Four a year are needed of a small cross-piece that joins a steered wheel's kingpin to the fork of its wishbone. Datum: the point where the two axes cross.

- Fork axis, along x: a bush flange faces the piece on each side, 72.2 mm apart. Each of these bushes is 10 mm long with its flange. An 8 mm shoulder screw enters from each side, with an M6 thread 11 mm long. The wishbone swings 9 degrees.
- Kingpin, vertical through the datum: an 8 mm shoulder screw with a 16 mm shoulder. It turns up to 25 degrees in two flanged plastic bushes, pressed in from above and below. Each needs a 10 H7 seat, is 7.5 mm long overall and has a 1 mm flange.
- Kingpin end play: about 0.2 mm.
- Loads at the kingpin: 700 N vertical in a bump, with 560 N sideways; 1.1 kN along x against a kerb.
- Mud and rain.

Two axes cross at right angles in one small block, so I mill it from solid aluminium 6061-T6.

The kingpin's end play sets the height. Two 1 mm flanges and 13.8 mm of block make 15.8 mm on a 16 mm shoulder, which leaves 0.2 mm. Inside, the bushes take 2 x 6.5 = 13 mm, so they don't touch each other. The bore is reamed to 10 mm right through, with a lead-in at both ends for pressing.

The length is 72 mm, 0.1 mm less than the fork on each side. Each end has an M6 thread 13 mm deep for the shoulder screws. Its core hole ends 20 mm from the centre, so 15 mm of solid metal is left before the bore.

At 20 mm wide, the section beside the bore is 10 x 13.8 mm with a modulus of 317 mm³. The shoulder screws bear in the middle of the fork's bushes, 72.2 + 10 = 82.2 mm apart. A bump makes 700 N x 82.2 mm / 4 = 14.4 N m, or 45 MPa. The sideways load adds about 14 MPa.

CAD program (build123d, mm):

```python
"""Pivot bar."""

from functools import cache
from build123d import *

LEAD_IN = 0.4
PITCH = {2.5: 0.45, 3: 0.5, 4: 0.7, 5: 0.8, 6: 1, 12: 1.75}
BUSH_D = 10
FRONT_FORK = 72
PIVOT_BAR_W = 20
PIVOT_BAR_T = 13.8
X = Vector(1, 0, 0)
Z = Vector(0, 0, 1)
BOTH = (-1, 1)
ON = (Align.CENTER, Align.CENTER, Align.MIN)
CUT = Mode.SUBTRACT


def facing(point, way, across=None):
    """The place at a point whose z axis looks along way."""
    return Plane(origin=point, x_dir=across, z_dir=way).location


def boss(d, length, way, *points, mode=Mode.ADD):
    with Locations(*[facing(p, way) for p in points]):
        Cylinder(d / 2, length, align=ON, mode=mode)


def drill(d, depth, way, *points):
    boss(d, depth, way, *points, mode=CUT)


def lead_in(d, way, *points):
    """The chamfer at the mouth of a bore."""
    with Locations(*[facing(p, way) for p in points]):
        Cone(d / 2 + LEAD_IN, d / 2, LEAD_IN, align=ON, mode=CUT)


def reamed(d, z0, z1, *points):
    """A reamed or bored hole along z, with a lead-in at each end."""
    drill(d, z1 - z0, Z, *[(*p, z0) for p in points])
    lead_in(d, Z, *[(*p, z0) for p in points])
    lead_in(d, -Z, *[(*p, z1) for p in points])


def tap(d, depth, way, *points):
    """A blind thread, with its core hole three pitches deeper."""
    drill(d, depth, way, *points)
    drill(d - PITCH[d], depth + 3 * PITCH[d], way, *points)


@cache
def make_pivot_bar():
    """Hinges in a front fork and carries a kingpin's two bushes."""
    with BuildPart() as bar:
        with BuildSketch():
            RectangleRounded(FRONT_FORK, PIVOT_BAR_W, 2)
        extrude(amount=PIVOT_BAR_T / 2, both=True)
        reamed(BUSH_D, -PIVOT_BAR_T / 2, PIVOT_BAR_T / 2, (0, 0))
        for s in BOTH:
            tap(6, 13, X * -s, (s * FRONT_FORK / 2, 0, 0))
    return bar.part


result = make_pivot_bar()
```
